The feeder's chains need a cover that comes off in seconds. The carrying handle is on it, so it also lifts the 10 kg feeder.

From the hose axis and the feeder's middle: the end blocks' inner faces are 224 mm apart. The blocks are 90 mm wide, and their tops are 98.5 mm above the axis. On each end a latch hooks a round bar, 4 mm thick and 20 mm wide, down into the cover, 127 mm from the middle. The handle has M6 screws 78 mm either side of the middle. Two adjusting nuts, 18 mm across, come up through the top, 26 mm either side of the centreline. The feeder's underside is at −84 mm.

On the far side a motor is in the way, so a shaped flat plate will close that wall; you choose where it is welded on. Our brake cannot fold a deep channel with two long walls. 40 a year, in spray.

Folding both walls to full depth is ruled out, so the section is a J. The near wall runs the whole 184 mm down, while the far wall stops 30 mm below the top and leaves an edge to weld the plate to. Two bends make it, in 1.5 mm 304 sheet, painted.

The body is 223.4 mm long and drops between the end blocks with 0.3 mm at each end. From the top, 78 mm wide tabs reach out over the blocks, each with a 3.4 × 22 mm slot for the latch's bar. The 4 mm bar cannot pass through: it beds 0.95 mm deep between the slot's edges, clear of the block below.

Lifting goes through these tabs. Each takes 49 N, 15.3 mm from the body: 0.75 N m on 29 mm³, or 26 MPa.

Two 21 mm holes let the adjusting nuts through, so grip can be set with the hood on. The handle has two 6.6 mm holes. The near wall also has a round-topped slot, 40 mm wide, at its lower front.

The model, in FreeCAD:

```python
"""Hood."""

import FreeCAD as App
import Part
from FreeCAD import Vector

CLEAR = {3: 3.4, 4: 4.5, 5: 5.5, 6: 6.6, 8: 9, 10: 11}
FEED_HALF = 136
FEED_W = 90
FEED_Z = (-84, 100)
HEAD_T = 24
HOOD_T = 1.5
HOOD_BEND = 3
HEAD_IN = FEED_HALF - HEAD_T
SIDE_Y = (20, 32)
SIDE_MID = sum(SIDE_Y) / 2
CHAIN_PITCH = 12.7
CHAIN_RUN = 11
AXLE_X = CHAIN_RUN * CHAIN_PITCH / 2
AXLE_Z = 40
GRIP_NUT = (18, 10)
HOOD_SEAM = 70  # the far wall is welded on below it, as a brake cannot fold so deep a channel
HOOD_SLOT = 40
HOOD_TAB_W = 78
HANDLE_X = 78
CLAW_REACH = 9
KEEPER_SLOT = (3.4, 22)


def drill(d, depth, spots):
    return [Part.makeCylinder(d / 2, depth, Vector(*spot), Vector(0, 0, -1)) for spot in spots]


def panel(u0, u1, v0, v1, radius, z, thickness):
    """A plate with rounded corners, its underside at z."""
    plate = Part.makeBox(u1 - u0, v1 - v0, thickness, Vector(u0, v0, z))
    corners = [e for e in plate.Edges if e.BoundBox.ZLength > thickness / 2]
    return plate.makeFillet(radius, corners)


HOOD_HALF = HEAD_IN - 0.3

w, (low, top), big = FEED_W / 2, FEED_Z, HOOD_BEND + HOOD_T
section = [(w, HOOD_SEAM), (w, top, big), (-w, top, big), (-w, low), (HOOD_T - w, low), (HOOD_T - w, top - HOOD_T, HOOD_BEND), (w - HOOD_T, top - HOOD_T, HOOD_BEND), (w - HOOD_T, HOOD_SEAM)]
points = [Vector(-HOOD_HALF, c[0], c[1]) for c in section]
hood = Part.Face(Part.makePolygon(points + points[:1])).extrude(Vector(2 * HOOD_HALF, 0, 0))
for y, z, radius in [c for c in section if len(c) == 3]:
    bend = [e for e in hood.Edges if e.CenterOfMass.distanceToPoint(Vector(0, y, z)) < 0.01]
    hood = hood.makeFillet(radius, bend)

tabs = panel(1 - FEED_HALF, FEED_HALF - 1, -HOOD_TAB_W / 2, HOOD_TAB_W / 2, 3, top - HOOD_T, HOOD_T)
hood = hood.fuse(tabs).removeSplitter()

r = HOOD_SLOT / 2
a = Vector(AXLE_X - r, 0, -AXLE_Z)
b = Vector(AXLE_X + r, 0, -AXLE_Z)
c = Vector(AXLE_X + r, 0, low - r)
d = Vector(AXLE_X - r, 0, low - r)
slot = Part.Wire([
    Part.Arc(a, Vector(AXLE_X, 0, r - AXLE_Z), b).toShape(),
    Part.LineSegment(b, c).toShape(),
    Part.LineSegment(c, d).toShape(),
    Part.LineSegment(d, a).toShape(),
])
cuts = [Part.Face(slot).extrude(Vector(0, -w, 0))]

# the latches' claws hook in here
for s in (-1, 1):
    x = s * (FEED_HALF - CLAW_REACH)
    cuts.append(panel(x - KEEPER_SLOT[0] / 2, x + KEEPER_SLOT[0] / 2, -KEEPER_SLOT[1] / 2, KEEPER_SLOT[1] / 2, 0.5, top - HOOD_T, HOOD_T))

cuts += drill(GRIP_NUT[0] + 3, HOOD_T, [(0, s * SIDE_MID, top) for s in (-1, 1)])
cuts += drill(CLEAR[6], HOOD_T, [(s * HANDLE_X, 0, top) for s in (-1, 1)])
for tool in cuts:
    hood = hood.cut(tool)

result = hood.removeSplitter()
Part.show(result)
```
